Two of these per clamp, 8,000 a year, join a cam to a sliding load pin. Datum is the lower pin; y points to the upper one, 113 mm away. The lower pin's end is 11.9 mm thick, the upper pin 14.9 mm. A 5 mm spring pin is pressed in at (-9, 15), to anchor a spring.

Each piece pulls up to 5.9 kN, double at proof. It runs in a 5.4 mm space between a shoulder on the lower pin and the body's side plate.

It is also pushed down by hand. A lever's nose, 3 mm in radius, comes from the -x side. Its centre starts at (-22.7, 0.5), passes (-17.4, 24.6) and ends at (-18.5, 44.6). All the way it must drive this piece down, and at the end it must stay caught until pulled back. Greased, outdoors.

Everything here lies in one plane, so the link is stamped from 5 mm strip, then drilled, hardened and ground in the bores. That thickness leaves 0.4 mm to the side plate, which itself keeps the link on its pins. One shape serves both sides.

The waist is 13 mm wide, from x = -9 to 4. Its middle is 2.5 mm off the pull line, so tension and bending add up: 5.9 kN / 65 mm² = 90 MPa, plus 104. At proof that is about 390 MPa, fine for hardened 42CrMo4. Round the upper bore the head has a 13 mm radius, and the foot has 15 mm.

The -x edge does the lever's work. The foot is drawn out to a toe, where the nose first lands. From there the edge climbs as a ramp that turns the nose's push into downward travel. It ends in a notch of 3.2 mm radius, 0.2 more than the nose, with rounded lips so that the nose slips in and out.

CAD program (CadQuery, mm):

```python
"""Link. The lever's nose runs up the ramp, pushing the link down, and drops past centre into the notch."""

from math import acos, asin, atan2, cos, degrees, radians, sin, sqrt
import cadquery as cq


def polar(radius, angle):
    return cq.Vector(radius * cos(radians(angle)), radius * sin(radians(angle)))


SHAFT_AT = cq.Vector(-30, 18)
LEVER_AT = cq.Vector(-63.5, 78)
CRANK = 32
CRANK_ANGLE = 141
CAM_LATCHED = 68
FOOT_R, TOE = 15, (-24, -6.1, 2.5)  # the round foot is drawn out to a toe under the lever's nose
LINK_T = 5
LINK_L = 113
HEAD_R = 13
LINK_R = 5
LINK_LEFT, LINK_RIGHT = -9, 4
LINK_OUTLINE = [(LINK_LEFT, 74, 10), (-17, 54, 5), (-17, 39, 10),
                (-13.5, 22, 40), (-16, 4, 30), TOE]  # from the toe up, a ramp for the lever's nose
LINK_ANCHOR_AT, NOTCH_PLAY, LIP_R = (-9, 15), 0.2, 1
TENON_HOLE = 12
EYE_PIN_HOLE = 15
PIN_D = 5
NOSE_AT = cq.Vector(-12, -28)
NOSE_R = 3
LOCK_OPEN = 47.5


def linkage(swing):
    """With the cam turned open by swing: the link pin's place and the links' lean."""
    pin = SHAFT_AT + polar(CRANK, CRANK_ANGLE + swing)
    return pin, degrees(asin(-pin.x / LINK_L))


def bearing(vector):
    return degrees(atan2(vector.y, vector.x))


def turned(vector, angle):
    return polar(vector.Length, bearing(vector) + angle)


LATCHED_AT, LATCHED_LEAN = linkage(CAM_LATCHED)
NOTCH_AT = turned(LEVER_AT + turned(NOSE_AT, LOCK_OPEN) - LATCHED_AT, LATCHED_LEAN)

LINK_HOLES = [((0, 0), TENON_HOLE), ((0, LINK_L), EYE_PIN_HOLE), (LINK_ANCHOR_AT, PIN_D)]

toe = cq.Vector(*TOE[:2])
sole = polar(FOOT_R, bearing(toe) + degrees(acos(FOOT_R / toe.Length)))

# where the straight sides run into the round foot and head
foot_neck = (LINK_RIGHT, sqrt(FOOT_R**2 - LINK_RIGHT**2))
head_right = (LINK_RIGHT, LINK_L - sqrt(HEAD_R**2 - LINK_RIGHT**2))
head_left = (LINK_LEFT, LINK_L - sqrt(HEAD_R**2 - LINK_LEFT**2))

outline = (
    cq.Workplane("XY", origin=(0, 0, -LINK_T / 2))
    .moveTo(*foot_neck)
    .lineTo(*head_right)
    .threePointArc((0, LINK_L + HEAD_R), head_left)
)
for x, y, _ in LINK_OUTLINE:
    outline = outline.lineTo(x, y)
outline = outline.lineTo(sole.x, sole.y).threePointArc((FOOT_R, 0), foot_neck).close()
for place, diameter in LINK_HOLES:
    outline = outline.moveTo(*place).circle(diameter / 2)
link = outline.extrude(LINK_T)

necks = [(*neck, LINK_R) for neck in (foot_neck, head_right, head_left)]
for x, y, radius in necks + LINK_OUTLINE:
    link = link.edges(cq.selectors.NearestToPointSelector((x, y, 0))).fillet(radius)

# the notch for the lever's nose, with rounded lips
notch_r = NOSE_R + NOTCH_PLAY
notch = cq.Workplane(
    cq.Plane(origin=(NOTCH_AT.x, NOTCH_AT.y, 0), xDir=(-1, 0, 0), normal=(0, 0, 1))
).cylinder(LINK_T, notch_r)
link = link.cut(notch)
link = (
    link.edges("|Z")
    .edges(cq.selectors.BoxSelector(
        (NOTCH_AT.x - notch_r, NOTCH_AT.y - notch_r, -1),
        (NOTCH_AT.x + notch_r, NOTCH_AT.y + notch_r, 1),
    ))
    .fillet(LIP_R)
)

result = link
```
